When a robot joint loses power, a small pin rises into the path of a hardened four-toothed ratchet and stops the motor. We need 6000 of these pins a year.

The pin sits in a 3.5 mm hole in a hard steel plate 2 mm thick, with a flat of at least 5.6 mm round the hole on both faces. Heights are from the plate's underside. With the brake released, the ratchet turns between 6.0 and 7.5 mm, and the pin must stay 1 mm below it. With the brake on, plate and pin have risen by 2.5 mm and the tooth should bear over its full thickness. Below the plate, 4 mm is free.

The tooth arrives at about 7 m/s, then pushes sideways with up to 160 N. The pin mustn't work loose or change height in the life of the arm.

The top has to end at 5.0 mm: 1 mm under the ratchet when released and, after the 2.5 mm rise, level with its upper face, so the tooth meets it over its full thickness but for the pin's 0.2 mm edge.

The blow also tries to tip the pin. A collar 5.6 mm across and 0.7 mm thick bears on the plate's top, and a 5.3 mm rivet head grips it from below. Between them they take the moment and fix the height. The model shows the pin as riveted. It is made with a straight 3.5 mm tail, about 5.9 mm long under the collar: 2 mm fills the hole, and the 3.9 mm that stand out below the plate hold the 37 mm³ that the head needs. The 4 mm nose sees about 160 N × 1.55 mm / 6.3 mm³ = 39 MPa in steady bending, which leaves room for the first impact.

Nose and tail want opposite things: one hard against the ratchet, the other soft enough to rivet. So the pin is 16MnCr5, with only its nose case-hardened to 58 HRC, 0.4 mm deep. Shank and tail are masked against the carbon, and the pin cools slowly. Then the nose alone is heated by induction and quenched: a quench of the whole pin would bring the tail to about 40 HRC, too hard to rivet. Collar and steps are quick to form by cold heading, which suits 6000 a year. Edges of 0.2 mm keep the nose from chipping.

The model, in FreeCAD:

```python
"""Stop pin, drawn as riveted; it is made with a straight tail, 3.5 across, that stands out about 3.9 below the plate. Collar and head grip the plate between them, set the nose's height and take the blow's moment."""

import math
import FreeCAD as App
import Part
from FreeCAD import Vector

SLIDER_Z = 6
STOP_D = 4
STOP_TOP = 11
STOP_EDGE = 0.2
STOP_SHANK = 3.5
STOP_COLLAR = (5.6, 0.7)
STOP_HEAD = (5.3, 1.7)
SLIDER_SHEET = 2


def broken(points):
    """Outline through (r, z) corners; a third number chamfers that corner."""
    out = []
    for k, (r, z, *size) in enumerate(points):
        for other in (points[k - 1], points[(k + 1) % len(points)]) if size else ():
            share = size[0] / math.dist((r, z), other[:2])
            out.append((r + (other[0] - r) * share, z + (other[1] - z) * share))
        out += [] if size else [(r, z)]
    return out


def half_section(points):
    """Face to revolve about Z."""
    corners = [Vector(r, 0, z) for r, z in broken(points)]
    return Part.Face(Part.makePolygon(corners + corners[:1]))


def stop_pin_profile(tail_r, tail_length):
    """Tail, shank, collar and the hard nose that the ratchet strikes; z = 0 is under the sliding plate."""
    shank, collar, back, top = STOP_SHANK / 2, STOP_COLLAR[0] / 2, SLIDER_SHEET + STOP_COLLAR[1], STOP_TOP - SLIDER_Z
    return [(0, -tail_length), (tail_r, -tail_length, STOP_EDGE), *[(tail_r, 0), (shank, 0)] * (tail_r > shank), (shank, SLIDER_SHEET), (collar, SLIDER_SHEET), (collar, back),
            (STOP_D / 2, back, STOP_EDGE), (STOP_D / 2, top, STOP_EDGE), (0, top)]


profile = stop_pin_profile(STOP_HEAD[0] / 2, STOP_HEAD[1])

result = half_section(profile).revolve(Vector(0, 0, 0), Vector(0, 0, 1), 360)
Part.show(result)
```
